An endless chain under a beam drives a row of trolleys to and fro. A pin on the chain pushes this part, and as it rounds the end sprockets it crosses from one strand to the other.

Datum: the beam's centre line, and the pin's axis across it.
- Strands: 48.65 mm to each side of the centre line.
- Pin: 20 mm, with a 30 mm collar above and a 30 mm washer below, 6.5 mm apart. It must slide and turn freely.
- The trolley can shift sideways against the chain by up to 11 mm.
- Drive arm, to be joined: a flat steel leg 18.5 to 53.5 mm left of the centre line, ending 22 mm from the pin's axis, with this part on top.
- Screw heads pass 13 mm above the arm's top.
- Push: 450 N at work, 1.1 kN at most.
- One per machine, 150 a year.

The pin has to travel the full width between the strands, so the part is a plate with a cross slot. The slot is 20.5 mm wide for the 20 mm pin. Its end centres lie 68.65 mm from the centre line, 20 mm past each strand, so an 11 mm side shift never brings the pin against the end.

S235 plate 6 mm thick leaves 0.5 mm of play between collar and washer, and 7 mm under the passing screw heads. The plate is 182 mm wide, which closes the slot with 12 mm of steel at each end. The edge away from the arm keeps nearly 18 mm beside the slot.

On the arm's side the plate runs on to 57 mm from the pin's axis. It overlaps the arm by 35 mm for welding. The outline is laser-cut, and the slot is masked when the welded arm is painted.

The model, in build123d:

```python
"""Yoke.

x = 0 is the beam's centre line, and the pin's axis lies at y = -262. The arm comes from +y, on the side where x is negative.
z = 0 is the underside, which lies on the arm.
"""

import math
from build123d import *

PITCH = 12.7
SHUTTLE_TEETH = 24
PIN_Y = -262
PIN_D = 20
YOKE_T, YOKE_W, YOKE_Y, PIN_PLAY, SLOT_OVER = 6, 182, (-290, -205), 0.5, 20
sin = lambda degrees: math.sin(math.radians(degrees))
pitch_radius = lambda teeth: PITCH / 2 / sin(180 / teeth)
STRAND_X = pitch_radius(SHUTTLE_TEETH)


def outline(points, radius=0):
    """A polygon, its corners rounded."""
    face = Face(Wire.make_polygon(points))
    face = face if face.normal_at().Z > 0 else Face(Wire.make_polygon(points[::-1]))
    return face.fillet_2d(radius, face.vertices()) if radius else face


with BuildPart() as yoke:
    with BuildSketch():
        add(outline([(-YOKE_W / 2, YOKE_Y[0]), (YOKE_W / 2, YOKE_Y[0]), (YOKE_W / 2, PIN_Y + 28), (0, YOKE_Y[1]), (-YOKE_W / 2, YOKE_Y[1])], 6))
        with Locations((0, PIN_Y)):
            SlotCenterToCenter(2 * (STRAND_X + SLOT_OVER), PIN_D + PIN_PLAY, mode=Mode.SUBTRACT)
    extrude(amount=YOKE_T)

result = yoke.part
```
